- Purpose: the large belt wheel on the pedal shaft of a motor-driven leg trainer. It turns both ways at up to 60 rpm.
- Belt: PJ section, six ribs at 2.34 mm pitch. The motor's wheel has a 22.4 mm pitch circle and runs at 730 rpm. Datum: the belt's middle plane.
- Shaft: 25 mm, with an 8 x 7 x 20 mm key. A collar stops the wheel 9 mm right of the datum, and a circlip holds it 21 mm left.
- Torque: 15 N m, peak 20.
- Sensor: reads a 6 x 3 mm magnet once a turn, at 128.5 mm radius. Its face is 11 mm left of the datum.
- Room: up to 290 mm across; a spring passes 12 mm left of the datum outside the hub.
- Dry and covered. 800 wanted each year.

60 rpm from 730 asks for 12.2 to 1, so the pitch circle is 272.4 mm and the rim 270 mm across. A wheel this size turned from solid would be mostly chips. At 800 a year a gravity die for A356 is reasonable, and rim, hub and bore are then turned and the keyway cut.

The rim is 18 mm wide for 14 mm of ribs and needs no flanges, since the grooves guide the belt. It ends 2 mm short of the sensor. A 7 mm web with six 50 mm holes saves metal; the holes widen by 1 mm through the web, as draft.

The hub is 50 mm across and 30 mm long, filling the space between collar and circlip. At 20 N m the key presses with 20 / 0.0125 = 1,600 N on about 36 mm², or 44 MPa, which is low for this casting. The magnet sits in a 3 mm deep pocket in the rim's face.

The part in CadQuery (millimetres):

```python
"""Crank pulley. z = 0 is the face against the shaft's collar, 9 right of the belt's middle plane; z points left."""

import math
import cadquery as cq

LARGE_R = 135
RIBS, RIB_PITCH, RIB_ANGLE, RIB_DEPTH, RIB_ROOT = 6, 2.34, 40, 2, 0.5  # belt section PJ of ISO 9982
PULLEY_W, PULLEY_WEB, PULLEY_HUB_D, PULLEY_HUB_L, PULLEY_BORE, PULLEY_RIM_R = 18, 7, 50, 30, 25, 123
PULLEY_HOLES, PULLEY_HOLE_D, PULLEY_HOLE_R = 6, 50, 88
LEG_KEY = (8, 7, 20, 4)
INDEX_R = 128.5


def grooves(radius, middle):
    """The V grooves of a pulley for the ribbed belt, with z rising."""
    flank = RIB_DEPTH * math.tan(math.radians(RIB_ANGLE / 2))
    steps = ((0, -RIB_ROOT / 2 - flank), (RIB_DEPTH, -RIB_ROOT / 2), (RIB_DEPTH, RIB_ROOT / 2), (0, RIB_ROOT / 2 + flank))
    return [(radius - deep, middle + (k - (RIBS - 1) / 2) * RIB_PITCH + z) for k in range(RIBS) for deep, z in steps]


def stepped(*steps, lead=0.5):
    """Radius and height along a turned face from steps (diameter, from, to); both ends are chamfered by lead, inward if it is positive."""
    points = [(d / 2, z) for d, start, end in steps for z in (start, end)]
    (r0, z0), (r1, z1) = points[0], points[-1]
    way = math.copysign(abs(lead), z1 - z0)
    return [(r0 - lead, z0), (r0, z0 + way), *points[1:-1], (r1, z1 - way), (r1 - lead, z1)]


def bored(*steps):
    return stepped(*steps, lead=-0.5)[::-1]


CRANK_PULLEY = ([(PULLEY_BORE / 2 + 0.5, 0), (LARGE_R - 0.5, 0), (LARGE_R, 0.5), *grooves(LARGE_R, PULLEY_W / 2), (LARGE_R, PULLEY_W),
                 (PULLEY_RIM_R + 1, PULLEY_W), (PULLEY_RIM_R, PULLEY_WEB + 3), (PULLEY_RIM_R - 3, PULLEY_WEB), (PULLEY_HUB_D / 2 + 6, PULLEY_WEB),
                 (PULLEY_HUB_D / 2 + 3, PULLEY_WEB + 3), (PULLEY_HUB_D / 2, PULLEY_WEB + 3), (PULLEY_HUB_D / 2, PULLEY_HUB_L - 0.5), (PULLEY_HUB_D / 2 - 0.5, PULLEY_HUB_L)]
                + bored((PULLEY_BORE, 0, PULLEY_HUB_L))[:-1])

KEYWAY_TO = PULLEY_BORE / 2 + 3.3  # DIN 6885

hole = cq.Solid.makeCone(PULLEY_HOLE_D / 2, PULLEY_HOLE_D / 2 + 0.5, PULLEY_WEB)
holes = (
    cq.Workplane("XY")
    .polarArray(PULLEY_HOLE_R, 30, 360, PULLEY_HOLES)
    .eachpoint(lambda loc: hole.moved(loc), useLocalCoordinates=True)
)
keyway = cq.Workplane("XY").box(KEYWAY_TO, LEG_KEY[0], PULLEY_HUB_L, centered=(False, True, False))
index_hole = cq.Workplane("XY", origin=(INDEX_R, 0, PULLEY_W)).circle(6.1 / 2).extrude(-3)

pulley = (
    cq.Workplane("XZ")
    .polyline(CRANK_PULLEY)
    .close()
    .revolve(360, (0, 0), (0, 1))
    .cut(holes)
    .cut(keyway)
    .cut(index_hole)
)

result = pulley
```
